- Drops into a sloping lane to stop stick packs, then lifts clear of it.
- The lane is a steel channel, 41.6 mm wide inside, with walls 27 mm high and 1.5 mm inner corner radii.
- A small air cylinder stands square to the floor over the lane's middle. Its M4 rod cannot turn. The part's top seats 51 mm above the floor when open and 21 mm when shut; 12 mm of thread reaches below that seat, and a nut locks it from above.
- Sticks are 12 to 22 mm wide, 7 mm thick and 10 g, and arrive at up to about 2 m/s. None may pass or be cut.
- The cylinder pushes with 47 N.
- 320 needed a year, for a dry food room.

The seat heights settle the size. At 20 mm tall, the blade stands 1 mm off the floor when shut and 31 mm above it when open, 4 mm over the lane's walls. It never hammers the steel.

At 36 mm wide it leaves 2.8 mm on each side, too little for a 7 mm thick stick even on edge, yet enough for a lane that is slightly off centre. All four corners are rounded to 3 mm.

It is 10 mm thick, which leaves 3 mm of plastic on each side of the M4 thread and makes a broad foot. But a stick caught by its end can meet one of the foot's two long edges alone, and a square edge may cut its film. So the edges of both faces are rounded to 1 mm, right round the blade. The foot keeps 8 mm of flat: 47 N on a 12 mm stick is 0.5 MPa. The top keeps 8 mm too, enough to seat the 7 mm nut. The thread is 14 mm deep for 12 mm of rod. White acetal is light on the rod, slides on film and needs no coating. Milling from sheet suits 320 a year without a mould.

The model, in build123d:

```python
"""Gate blade. The origin is the middle of its top, where the nut seats, not the lane's floor; z points up along the rod and x across the lane."""

from build123d import *

Z = Vector(0, 0, 1)
STANDING = (Align.CENTER, Align.CENTER, Align.MIN)
PITCH = {3: 0.5, 4: 0.7, 5: 0.8, 6: 1, 8: 1.25, 10: 1.5, 16: 2}
CORE = {3: 2.5, 4: 3.3, 5: 4.2, 6: 5, 8: 6.8, 10: 8.5, 16: 14}
BLADE_W = 36
BLADE_T = 10
BLADE_H = 20
EDGE_R = 1  # a square edge on the foot may cut a stick's film


def facing(point, way):
    return Location(Plane(origin=point, z_dir=way))


def outline(points):
    """A polygon; a third number rounds that corner."""
    with BuildSketch() as sketch:
        Polygon(*[p[:2] for p in points], align=None)
        for radius in {p[2] for p in points if len(p) > 2}:
            corners = [Vector(p[:2]) for p in points if p[2:] == (radius,)]
            fillet([v for v in sketch.vertices() if any((Vector(v) - c).length < 1e-4 for c in corners)], radius)
    return sketch.sketch


def boss(points, way, d, length, mode=Mode.ADD):
    with Locations(*[facing(p, way) for p in points]):
        Cylinder(d / 2, length, align=STANDING, mode=mode)


def drill(points, way, d, depth):
    boss(points, way, d, depth, Mode.SUBTRACT)


def tap(points, way, m, depth):
    """Blind threads, drilled three pitches deeper."""
    drill(points, way, m, depth)
    drill(points, way, CORE[m], depth + 3 * PITCH[m])


def blade_outline():
    half = BLADE_W / 2
    return [(-half, 0, 3), (-half, -BLADE_H, 3), (half, -BLADE_H, 3), (half, 0, 3)]


with BuildPart() as part:
    extrude(Plane.XZ * outline(blade_outline()), BLADE_T / 2, both=True)
    edges = part.edges().group_by(Axis.Y)
    fillet(edges[0] + edges[-1], EDGE_R)  # right round both faces
    tap([(0, 0)], -Z, 4, 14)

result = part.part
```
